Connect one cylinder port to three gas accumulators, a gauge, a filling coupling and a bursting disc. Pressure reaches 290 bar; the disc opens at 350. 400 sets a year, on a moving robot.

Datum is the port's centre on a flat of the cylinder head: x out of the flat, z along the rod. The port is 10 mm and is sealed by a 14 × 2 O-ring. Four M8 threads lie at y ±20, z −8 and 25. The flat is 61 wide and runs from z −35 to 35. Behind it lies the barrel, 80 across, its top 2 mm below the flat's plane.

Each accumulator is a sphere of 124 with a rim of 126 round its middle, centred 97 from its seat, with an M22 × 1.5 stud 13 long. The three small fittings have M12 × 1.5 studs. Nothing limits the height.

One solid block avoids pipes and their joints. I mill it from C45, 103 × 60 × 124, and make every way a straight drilling that starts in a port, so none needs a blanking plug.

A low foot, 22 mm thick, sits on the flat. Behind it rises a tower that overhangs the barrel. The tower takes the accumulators on its top, front and rear. The front and rear ones sit at x 68, which holds the rear one's 126 mm rim 7 mm clear of the barrel. The front one's body would clear a square front upper edge on the foot by only 1 mm, too little for a welded shell. A 2.5 mm chamfer on that edge makes it 2.7 mm, and ends 0.5 mm short of the front screws' counterbores.

A 12 mm upright way joins the top port to a 10 mm long way low in the block, which meets the riser from the cylinder. The disc closes the long way's rear end. Gauge and filler enter the upright way from both sides.

At 290 bar the O-ring's 18 mm seat lifts with 7.4 kN. The port lies 8 mm from the rear pair of screws and 25 mm from the front pair, so each rear M8 takes 2.8 kN and each front one 0.9 kN, which is little for an M8. The screws are sunk into the foot.

CAD program (FreeCAD, mm):

```python
"""Manifold."""

import math

import FreeCAD as App
import Part
from FreeCAD import Vector

X, Y, Z = Vector(1, 0, 0), Vector(0, 1, 0), Vector(0, 0, 1)
FACE_MILL = 50  # the face mill leaves its radius in the corners of pads
PITCH = {12: 1.5, 22: 1.5}
CLEAR = {8: 9}  # ISO 273 medium clearance hole


def spot(point, out, d, depth):
    """A flat-bottomed bore from a point, going in against out."""
    return Part.makeCylinder(d / 2, depth, point, out * -1)


def drill(point, out, d, depth):
    """A drilled hole with its conical tip below the full depth."""
    tip = Part.makeCone(d / 2, 0, 0.3 * d, point - out * depth, out * -1)
    return spot(point, out, d, depth).fuse(tip).removeSplitter()


def tap(point, out, d, depth):
    """A tapped hole at its outer diameter, with the end of its pilot hole."""
    pitch = PITCH[d]
    pilot = drill(point - out * depth, out, round(d - pitch, 1), 3 * pitch)
    return spot(point, out, d, depth).fuse(pilot)


def across(x, spots):
    return [Vector(x, y, z) for y, z in spots]


MANIFOLD, MANIFOLD_REAR, MANIFOLD_FOOT, TOWER_L = (103, 60, 124), -89, 22, 70  # from the port
TOWER = Vector(68, 0, MANIFOLD_REAR + TOWER_L / 2)
MANIFOLD_SCREWS = [(y, z) for y in (-20, 20) for z in (-8, 25)]
GAUGE = Vector(34, MANIFOLD[1] / 2, TOWER.z)
FILLER = Vector(34, -MANIFOLD[1] / 2, TOWER.z)
TOP = Vector(MANIFOLD[0], 0, TOWER.z)
FRONT = TOWER + Z * (TOWER_L / 2)
REAR = TOWER - Z * (TOWER_L / 2)
LONG = Vector(11, 0, MANIFOLD_REAR)

MANIFOLD_CUTS = {
    "gauge port": [tap(GAUGE, Y, 12, 12)],
    "gauge way": [drill(GAUGE, Y, 6, 28)],
    "filler port": [tap(FILLER, Y * -1, 12, 12)],
    "filler way": [drill(FILLER, Y * -1, 6, 28)],
    "counterbores": [spot(p, X, 14, 27) for p in across(40, MANIFOLD_SCREWS)],
    "screw holes": [drill(p, X, CLEAR[8], 14) for p in across(13, MANIFOLD_SCREWS)],
    "top port": [tap(TOP, X, 22, 16)],
    "upright way": [drill(TOP, X, 12, 90)],
    "O-ring seat": [spot(Vector(0, 0, 0), X * -1, 18, 1.6)],
    "riser": [drill(Vector(0, 0, 0), X * -1, 8, 10)],
    "front port": [tap(FRONT, Z, 22, 16)],
    "cross way": [drill(FRONT, Z, 10, 54)],
    "rear port": [tap(REAR, Z * -1, 22, 16)],
    "bursting disc port": [tap(LONG, Z * -1, 12, 12)],
    "long way": [drill(LONG, Z * -1, 10, 6 - MANIFOLD_REAR)],
}

# Side profile: the foot, and the tower behind the step
side = -MANIFOLD[1] / 2
upper = MANIFOLD_REAR + MANIFOLD[2]
step = MANIFOLD_REAR + TOWER_L
r = FACE_MILL / 2
bevel = 2.5  # the foot's front upper edge, 2.7 clear of the front accumulator

arc_start = Vector(MANIFOLD_FOOT, side, step + r)
arc_mid = Vector(MANIFOLD_FOOT + r - r / math.sqrt(2), side, step + r - r / math.sqrt(2))
arc_end = Vector(MANIFOLD_FOOT + r, side, step)
outline = Part.makePolygon([
    arc_end,
    Vector(MANIFOLD[0], side, step),
    Vector(MANIFOLD[0], side, MANIFOLD_REAR),
    Vector(0, side, MANIFOLD_REAR),
    Vector(0, side, upper),
    Vector(MANIFOLD_FOOT - bevel, side, upper),
    Vector(MANIFOLD_FOOT, side, upper - bevel),
    arc_start,
])
corner = Part.Arc(arc_start, arc_mid, arc_end).toShape()
part = Part.Face(Part.Wire(outline.Edges + [corner])).extrude(Y * MANIFOLD[1])

for tools in MANIFOLD_CUTS.values():
    for tool in tools:
        part = part.cut(tool)

result = part
Part.show(result)
```
